The distance counter of a pipe camera has two upright sheet walls that need tying together, with guide rollers running between them. Four of these parts do it: three carry a roller and one is only a tie.

- The walls are 2 mm stainless sheet and must stand 32 mm apart inside. Each has a 4.3 mm hole on the axle's line.
- A brass roller has an 8 mm bore and is 31.6 mm long. It must spin freely after the walls are tightened.
- The roller puts up to 150 N on the middle: the sleeve on the rod's end stops against a front roller when the rod is pushed home.
- Dirty water, no oil.
- Everything must come apart with a hand tool, to change a roller.
- 2,000 a year.

The axle can serve as the spacer too. It is 32 mm long with square ends, so the walls clamp on the axle, and the roller keeps its 0.4 mm of play.

Each end has an M4 thread, 9 mm deep. An 8 mm screw through the 2 mm wall uses 6 mm of it, and one screw out frees that side. A long bolt through a tube would free both sides at once.

The diameter is 7.94 mm, which leaves the roller 0.06 mm to turn in. Bending is slight: 150 x 32 / 4 = 1200 N mm, or about 24 MPa.

It is turned from 303 bar, which cuts freely, resists the water and runs well against brass. No welding is asked for, so 303 is safe here. Both ends have a 0.3 mm chamfer, so the roller slides on.

The model, in CadQuery:

```python
"""Roller axle."""

import cadquery as cq

PLATE = 2
COUNTER_HALF = 18
AXLE_D, AXLE_THREAD = 7.94, 9

half = COUNTER_HALF - PLATE

result = (
    cq.Workplane("XY")
    .cylinder(2 * half, AXLE_D / 2)
    .faces("|Z")
    .edges()
    .chamfer(0.3)
    .faces(">Z")
    .workplane()
    .hole(4, AXLE_THREAD)
    .faces("<Z")
    .workplane()
    .hole(4, AXLE_THREAD)
)
```
